Inside a power module's case, a rubber-sheathed cable must be held so that a pull never reaches its terminals. Sizes in mm from the cable's axis.

- Cable: 18 across.
- Below it, a fixed saddle of radius 9, whose lowest point is 7.75 under the axis.
- Beside it, two posts, 32 apart, with their tops level with the axis, piloted for 2.9 thread-forming screws 13 long, whose heads are 5.5 across. The posts take 12 of thread.
- A grommet starts 6.8 along the cable towards the outside. The case's ceiling is 28 above the axis.
- Pull: 100 N along the cable.
- Indoor air at 40 °C, beside live cores.

A bar with an arch, drawn down by the two screws, does the job in one moulding. The arch has the cable's own 9 mm radius, but its centre is dropped by 1.25 mm. With the bar seated on the posts, saddle and arch leave 15.5 mm for an 18 mm sheath. The squeeze is set by the parts and not by the fitter's hand.

The bar is 7 mm wide, so it stays 3.3 mm clear of the grommet. Its ears are 3 mm thick, which leaves 10 mm of each screw in its post.

With a friction of 0.5 on both faces, holding 100 N takes 100 N of squeeze, or 50 N a screw. About 4 mm from screw to arch gives 50 × 4.1 / (7 × 3² / 6) = 20 MPa in the ears. The arch's crown, 3.5 mm thick and 6.8 mm wide, bears more. With the push spread over the arch, the lever is 16 - 4.5 = 11.5 mm, and 50 × 11.5 / (6.8 × 3.5² / 6) = 41 MPa. Glass-filled polyamide breaks near 100 MPa when moist, so it bears that, the more so as the sheath relaxes, and its V0 grade suits the live cores nearby. The real grip needs a pull test. The squeeze must be measured too: 100 N is the least that holds, and what the sheath pushes back with at 2.5 mm is not known. At 250 N the crown would reach about 100 MPa and could break. So measure that push before the mould is cut, and thicken the arch upwards, where there is room, if it is much over 100 N.

The part in OpenSCAD (millimetres):

```openscad
// Cable clamp. A saddle that two screws draw down on the sheath

$fn = 96;

DRAFT = 0.6;
CLEAR = 3.2;
CABLE = 18;
CLAMP_SPAN = 32;
CLAMP_WIDE = 7;
CLAMP_THICK = 3;
CLAMP_BITE = 1.25;

eps = 0.01;

module profile() {
    rotate([90, 0, 0])
        linear_extrude(2 * CLAMP_WIDE, center = true)
            difference() {
                union() {
                    square([2 * CLAMP_SPAN, 2 * CLAMP_THICK], center = true);
                    translate([0, -CLAMP_BITE])
                        circle(r = CABLE / 2 + CLAMP_THICK + 0.5);
                }
                translate([0, -CLAMP_BITE])
                    circle(d = CABLE);
            }
}

module screws() {
    for (x = [-CLAMP_SPAN / 2, CLAMP_SPAN / 2])
        translate([x, 0, -eps])
            cylinder(d = CLEAR, h = CLAMP_THICK + 2 * eps);
}

module drafted_slot() {
    height = CABLE / 2 + CLAMP_THICK;
    hull()
        for (x = [-CLAMP_SPAN / 2, CLAMP_SPAN / 2])
            translate([x, 0, 0])
                cylinder(
                    r1 = CLAMP_WIDE / 2,
                    r2 = CLAMP_WIDE / 2 - height * tan(DRAFT),
                    h = height
                );
}

module clamp() {
    difference() {
        intersection() {
            drafted_slot();
            profile();
        }
        screws();
    }
}

clamp();
```
